A 574 kg granite slab is lifted by four M16 eye bolts in its sides, and later held to its stand by four M16 bolts from below. Each bolt needs a strong thread in the stone, and the same part should serve all eight places. With the stone's face as datum, the hole is 36.2 mm in diameter and 60 mm deep, and the part is bonded in flush with epoxy. The bolts from below enter 27 mm. On uneven slings two points may carry the whole slab, 2.8 kN each, across the thread or along it. 240 a year, for indoor use.

The weak link is the bond, not the thread, so the part fills the hole: 36 mm in diameter and 60 mm long. Pulled straight out, 2,800 N over π × 36 × 60 = 6,800 mm² is 0.4 MPa on the epoxy. Pulled sideways, it bears on the stone with 2,800 / (36 × 60) = 1.3 MPa on average. Both are low, which I want for a lifting point in a brittle material.

Three grooves, 2 mm wide and 1 mm deep, lock it to the resin, so that it doesn't hang on adhesion alone.

The M16 thread is 32 mm deep, two diameters, and takes the 27 mm of the holding bolts with 5 mm to spare. The tap drill runs to 40 mm and leaves a solid end that keeps epoxy out. It is turned from 303 stainless bar, which cuts and taps well and doesn't stain the stone with rust.

The model, in build123d:

```python
"""Lifting insert."""

from build123d import *

UP = (0, 0, 1)
BELOW = (Align.CENTER, Align.CENTER, Align.MAX)
PITCH = {3: 0.5, 4: 0.7, 5: 0.8, 6: 1, 10: 1.5, 16: 2, 20: 2.5}
LEAD_IN = 0.5
LIFT_D, LIFT_L, LIFT_THREAD, LIFT_GROOVES = 36, 60, 32, (20, 32, 44)
GROOVE_W, GROOVE_DEEP = 2, 1  # keys for the epoxy


def on(points, out):
    """Places on a face, with z pointing out of it."""
    return [Plane(origin=p, z_dir=out).location for p in points]


def drilled(points, out, d, deep):
    with Locations(*on(points, out)):
        Cylinder(d / 2, deep, align=BELOW, mode=Mode.SUBTRACT)


def tapped(points, out, m, deep, pilot=None):
    """A thread, and its tap drill four pitches deeper or as deep as given."""
    drilled(points, out, m - PITCH[m], pilot or deep + 4 * PITCH[m])
    drilled(points, out, m, deep)


def insert_blank(d, length, grooves):
    with BuildPart() as insert:
        Cylinder(d / 2, length, align=BELOW)
        chamfer(insert.edges().sort_by(Axis.Z)[-1], LEAD_IN)
        with BuildSketch(*[Plane.XY.offset(-z) for z in grooves]):
            Circle(d / 2)
            Circle(d / 2 - GROOVE_DEEP, mode=Mode.SUBTRACT)
        extrude(amount=GROOVE_W, mode=Mode.SUBTRACT)
    return insert.part


d = LIFT_D
length = LIFT_L
m = 16
thread = LIFT_THREAD
grooves = LIFT_GROOVES

blank = insert_blank(d, length, grooves)
with BuildPart() as insert:
    add(blank)
    tapped([(0, 0, 0)], UP, m, thread)
    Cone(m / 2, m / 2 + LEAD_IN, LEAD_IN, align=BELOW, mode=Mode.SUBTRACT)

result = insert.part
```
